When a robot's deck rises, a gap would open below its rim, where fingers could get in. A fixed screen hangs under each long side of the deck, and a sliding skirt inside it closes the rest. This is the fixed screen; 240 a year.

From the deck's middle outward, and down from the underside of its steel plate:
- The deck's folded rim has its inner face at 307.5 mm and reaches 30.5 mm down.
- The skirt's outer face is at 303.5 mm. At full lift its top hangs 96 mm down.
- A frame tube under the plate ends at 290 mm.
- The screens across the deck's ends have their inner faces 595 mm from the middle, and are fixed under the same plate by lips that reach in to 582 mm.
- It stays in view, and hands and cleaning cloths rub it.

Only 4 mm lie between rim and skirt, so the screen is 1 mm sheet, with 1.5 mm free on each side. Stainless 304 is left bare, so there is no paint for hands and cloths to wear off.

It hangs 105.5 mm down and so laps the skirt by 9.5 mm at full lift; no gap opens. Its length of 1190 mm closes up to the end screens.

The blank is laser-cut and bent once. The 14 mm lip along its top turns inward, is spot welded under the deck's plate, and ends 2 mm short of the frame tube. The lip stops 15 mm before each end of the strip, which leaves the corners to the lips of the end screens.

CAD program (FreeCAD, mm):

```python
"""Side guard, lying on its outer face: x runs down from the underside of the deck's plate, y along the deck from its middle, z inward."""

import math

import FreeCAD as App
import Part
from FreeCAD import Vector

DECK_Z = 311
DECK_T = 2.5
GUARD_Y = 596
GUARD_Z, GUARD_T, GUARD_LIP = 203, 1, 14


def angle(foot, high, t, length):
    """Sheet with one bend along y, of one thickness inside radius: the foot lies along +x, the upright along +z."""
    y = -length / 2

    def bend(radius, start, end):
        middle = 2 * t - radius * math.sqrt(0.5)
        return Part.Arc(start, Vector(middle, y, middle), end).toShape()

    outer_foot, outer_upright = Vector(2 * t, y, 0), Vector(0, y, 2 * t)
    inner_foot, inner_upright = Vector(2 * t, y, t), Vector(t, y, 2 * t)
    section = Part.Wire([
        Part.makeLine(outer_foot, Vector(foot, y, 0)),
        Part.makeLine(Vector(foot, y, 0), Vector(foot, y, t)),
        Part.makeLine(Vector(foot, y, t), inner_foot),
        bend(t, inner_foot, inner_upright),
        Part.makeLine(inner_upright, Vector(t, y, high)),
        Part.makeLine(Vector(t, y, high), Vector(0, y, high)),
        Part.makeLine(Vector(0, y, high), outer_upright),
        bend(2 * t, outer_upright, outer_foot),
    ])
    return Part.Face(section).extrude(Vector(0, length, 0))


def lipped_strip(high, length, t, lip, lip_length):
    """The strip lies on z = 0, its lip folded up."""
    strip = Part.makeBox(high - 3 * t, length, t, Vector(3 * t, -length / 2, 0))
    return angle(10, lip, t, lip_length).fuse(strip).removeSplitter()


length = 2 * (GUARD_Y - GUARD_T)
lip_length = 2 * (GUARD_Y - GUARD_LIP - 2)

result = lipped_strip(DECK_Z - DECK_T - GUARD_Z, length, GUARD_T, GUARD_LIP, lip_length)
Part.show(result)
```
